A robot's head tilts through a slipping clutch, so that a visitor who forces it doesn't strip the servo. This part holds the clutch's spring pack together and sets its force, without any adjusting at assembly.

All lies on one axis. The hub has a socket 8 mm wide and 3 mm deep, with an M4 thread through its floor. Outward from the hub's face come a 1 mm lining, the head's 3 mm steel arm with an 8 mm hole, a thrust washer of 8.2 x 16 x 1 mm, and four disc springs of 16 x 8.2 mm. Each spring is 1.05 mm high when free and must be held at 0.75 mm; the pack then presses with 290 to 460 N. The springs at both ends bear with their inner edge.

The arm turns on this part and loads it sideways with up to 620 N when someone leans on the head. The neck's cover lies 15 mm from the socket's floor. 200 a year.

The clutch's force must come from a length, not from a fitter's feel. So the sleeve bottoms in the socket, and its shank is exactly as long as the stack: 3 + 1 + 3 + 1 + 4 × 0.75 = 11 mm. One M4 screw through its 4.5 mm bore can be tightened fully without changing the springs.

The shank is 7.95 mm across, a close running fit in the arm's 8 mm hole. A lean presses there with 620 / (7.95 × 3) = 26 MPa, and bends the shank at the socket, 2.5 mm away, with 35 MPa. Stainless steel 303 bears both, doesn't rust where it rubs, and turns well.

The head is 14 mm wide and 3 mm thick. The last spring touches it with its inner edge, close to the shank, so it needn't cover the full 16 mm. Its bore is countersunk to 8.96 mm, which sinks the screw's head flush. The whole is 14 mm long and stays 1 mm clear of the cover.

The model, in build123d:

```python
"""Clutch sleeve. It bottoms in the hub and presses the discs by 1.2 +-0.35, to 290 to 460 N: the clutch slips at 1.9 to 3 N m, over the drive's peak and under its stall."""

from build123d import *

HUB_SOCKET = 3
LINING_T = 1
SLEEVE_D, SLEEVE_HEAD_D, SLEEVE_HEAD_T, SLEEVE_SINK_D, THRUST_T = 8, 14, 3, 8.96, 1  # ISO 10642 M4 head
DISCS = 4
DISC_SPRING_H = 0.75
YOKE_T = 3
SLEEVE_L = HUB_SOCKET + LINING_T + YOKE_T + THRUST_T + DISCS * DISC_SPRING_H
CLEAR = {2: 2.4, 2.5: 2.9, 3: 3.4, 4: 4.5, 5: 5.5, 6: 6.6}
EDGE = 0.3
SLEEVE_SHANK_D = SLEEVE_D - 0.05


def half_section(points):
    """The face of (radius, z) points that a turned piece is revolved from."""
    with BuildSketch(Plane.XZ) as face:
        with BuildLine():
            Polyline(*points, close=True)
        make_face()
    return face.sketch


shank, head, c = SLEEVE_SHANK_D / 2, SLEEVE_HEAD_D / 2, EDGE
top = SLEEVE_L + SLEEVE_HEAD_T
with BuildPart() as sleeve:
    revolve(half_section([(CLEAR[4] / 2, 0), (shank - c, 0), (shank, c), (shank, SLEEVE_L), (head, SLEEVE_L), (head, top - c), (head - c, top), (CLEAR[4] / 2, top)]), Axis.Z)
    with Locations((0, 0, top)):
        CounterSinkHole(CLEAR[4] / 2, SLEEVE_SINK_D / 2, counter_sink_angle=90)

result = sleeve.part
```
